- Shuts an opening in the side of a robot's elbow and carries a small circuit board with a battery on its inner face.
- Datum: the opening's centre. The opening is 174 × 102 mm, in a machined pad of 208 × 136.
- Six M5 threads in the pad, at x = −95, 0 and 95, y = ±59.
- A flat rubber gasket lies between, squeezed from 1 mm to 0.8.
- The board is 110 × 70 mm, held at (±50, ±30) by M3 screws, at least 4 mm clear of the lid. Two of these screws also earth the cables' screens, through the lid to the housing.
- IP54, gritty and damp air. The battery is changed from here.
- 400 a year.

Everything this lid meets is flat, so it stays a flat sheet: DC01, 3 mm, laser-cut and powder-coated. That thickness keeps it straight between screws that stand 95 and 118 mm apart, where a thin sheet would bow off the gasket.

It measures 206 × 134 mm with 7 mm corners, 1 mm inside the pad's edge all round. That leaves a sealing band 16 mm wide round the opening. The six Ø5.5 holes lie in the middle of that band, 8 mm from the edge.

The board could hang in the housing, but then the battery would have to be changed through the opening. On the lid it comes out with it. Four self-clinching standoffs are pressed into Ø4.2 holes, which are drilled so that they grip evenly, and they need no nuts. They are the blind kind, since an open thread would let damp through the lid.

Powder insulates, and the screens are earthed through this lid. So the standoffs are pressed in before coating, and the powder is masked off their threads and ends, and off a Ø11 ring round the hole of one M5 screw, since its head is 9.5 mm across and must not rest on powder. That ring is greased against rust.

The part in FreeCAD (millimetres):

```python
"""Lid. The opening's centre lies at x = 5, y = 211, and z = 0 is the face on the gasket."""

import FreeCAD as App
import Part
from FreeCAD import Vector

CLEARANCE = {3: 3.4, 4: 4.5, 5: 5.5, 6: 6.6, 8: 9, 10: 11, 12: 13.5, 16: 17.5, 20: 22}


def corners_of(u, v, centre=(0, 0)):
    return tuple((centre[0] + a * u, centre[1] + b * v) for a, b in ((1, 1), (-1, 1), (-1, -1), (1, -1)))


def box(u0, v0, u1, v1, thickness):
    return Part.makeBox(u1 - u0, v1 - v0, thickness, Vector(u0, v0, 0))


def round_hole(d, thickness, at=(0, 0)):
    return Part.makeCylinder(d / 2, thickness + 2, Vector(at[0], at[1], -1))


LID_T = 3
LID = box(-98, 144, 108, 278, LID_T)
LID_POINTS = tuple((x, z) for x in (-90, 5, 100) for z in (152, 270))
LID_MIDDLE = (5, 211)
BOARD_POSTS = corners_of(50, 30, LID_MIDDLE)

STANDOFF_HOLE = 4.2

upright_edges = [e for e in LID.Edges if abs(e.CenterOfMass.z - LID_T / 2) < 1e-6]
plate = LID.makeFillet(7, upright_edges)

holes = [round_hole(CLEARANCE[5], LID_T, at) for at in LID_POINTS]
holes += [round_hole(STANDOFF_HOLE, LID_T, at) for at in BOARD_POSTS]

result = plate.cut(holes)
Part.show(result)
```
